An upright wall closes the front of a polisher's column, with the electrical cabinet behind it. Positions are x from the middle (right positive) and z from the floor, in mm.

- Side plates: inner faces x ±347.7, tops z 1770. The deck (z 759 to 778) and head plate (z 1320 to 1352) butt against its front.
- The heads push up with 7.6 kN, 664 mm ahead of the column's middle: 5.0 kN·m between deck and head plate.
- Front: M6 panel studs, with 7.5 mm flanges 1 mm thick at their feet, at x 0, ±250, z 830, 1270; M6 valve-plate screws at x ±300, z 1460, 1580; M5 cable-tray screws at x ±16, z 1681.
- Rear: M8 cabinet screws, reaching 11 mm in, at x −310, 262, z 956, 1307, 1678.
- Tubes pass forward along the left side plate, under a 23 mm deep cover, between z 1345 and 1462.
- Cable bundles up to 29 mm and warm air pass at x 0, ±220, z 1722.
- 40 a year.

This wall is both a mounting board and part of the column. The heads' thrust bends the column open, and the wall lies on the stretched side. Welded to both side plates, it adds 695 × 12.7 = 8,800 mm² of steel there.

I use 12.7 mm S235, laser cut. That thickness also holds the 11 mm of M8 thread that the cabinet needs, so no nuts are wanted on the far side.

Three round-ended slots, 150 × 50 mm, pass cables and air. They begin 345 mm above the head plate, above the stretch that carries the full bending moment. The tubes get a notch in the left edge, 23 mm deep like their cover and 117 mm high.

The panel's M6 studs go through 9 mm holes. Their 7.5 mm foot flanges enter these too, which leaves 0.75 mm for error in their places. All other holes are tapped, after the frame has been welded and stress relieved.

CAD program (OpenSCAD, mm):

```openscad
// Bulkhead.

$fn = 96;

HALF_W = 375;
DECK = 780;
SHEET = 1.9;  // thickness of the cladding
SKIN_IN = HALF_W - SHEET;
COLUMN_STUDS = [for (x = [-250, 0, 250], z = [830, 1270]) [x, z]];  // the middle pair keeps the panel from bowing forward
CHEEK = 25.4;
CHEEK_IN = SKIN_IN - CHEEK;
FRAME_DECK = DECK - SHEET;
FRAME_TOP = 1770;
DECK_T = 19.05;
BULKHEAD_T = 12.7;
RISER_NOTCH = [1345, 1462];
RISER_COVER_DEPTH = 23;
VALVE_PLATE_Z = 1530;
VALVE_PLATE_SCREWS = [for (x = [-300, 300], y = [-70, 50]) [x, y]];
// in the bulkhead, for cables and cooling air
SLOT_X = [-220, 0, 220];
SLOT_Z = 1722;
SLOT_L = 150;
SLOT_H = 50;
CABLE_TRAY_Z = SLOT_Z - SLOT_H / 2;
TRAY_REAR_SCREWS = [for (x = [-16, 16]) [x, CABLE_TRAY_Z - 16]];
BACKPLATE_Z = 1293;
BACKPLATE_SCREWS = [for (x = [-262, 310], y = [-337, 14, 385]) [x, y]];
CLEAR_M8 = 9;

module holes(places, diameter) {
    for (p = places)
        translate(p) circle(d = diameter);
}

module pockets(places, width, height, radius) {
    for (p = places)
        translate(p)
            hull()
                for (x = [-1, 1], y = [-1, 1])
                    translate([x * (width / 2 - radius), y * (height / 2 - radius)])
                        circle(r = radius);
}

// The plate's outline, with x across and y up
module profile() {
    difference() {
        translate([-CHEEK_IN, FRAME_DECK - DECK_T])
            square([2 * CHEEK_IN, FRAME_TOP - FRAME_DECK + DECK_T]);
        pockets([for (x = SLOT_X) [x, SLOT_Z]], SLOT_L, SLOT_H, SLOT_H / 2);
        holes(TRAY_REAR_SCREWS, 5);
        pockets([[-CHEEK_IN, (RISER_NOTCH[0] + RISER_NOTCH[1]) / 2]],
                2 * RISER_COVER_DEPTH, RISER_NOTCH[1] - RISER_NOTCH[0], 8);
        holes(COLUMN_STUDS, CLEAR_M8);
        holes([for (p = BACKPLATE_SCREWS) [-p[0], BACKPLATE_Z + p[1]]], 8);
        holes([for (p = VALVE_PLATE_SCREWS) p + [0, VALVE_PLATE_Z]], 6);
    }
}

module plate() {
    translate([0, BULKHEAD_T, 0])
        rotate([90, 0, 0])
            linear_extrude(height = BULKHEAD_T)
                profile();
}

plate();
```
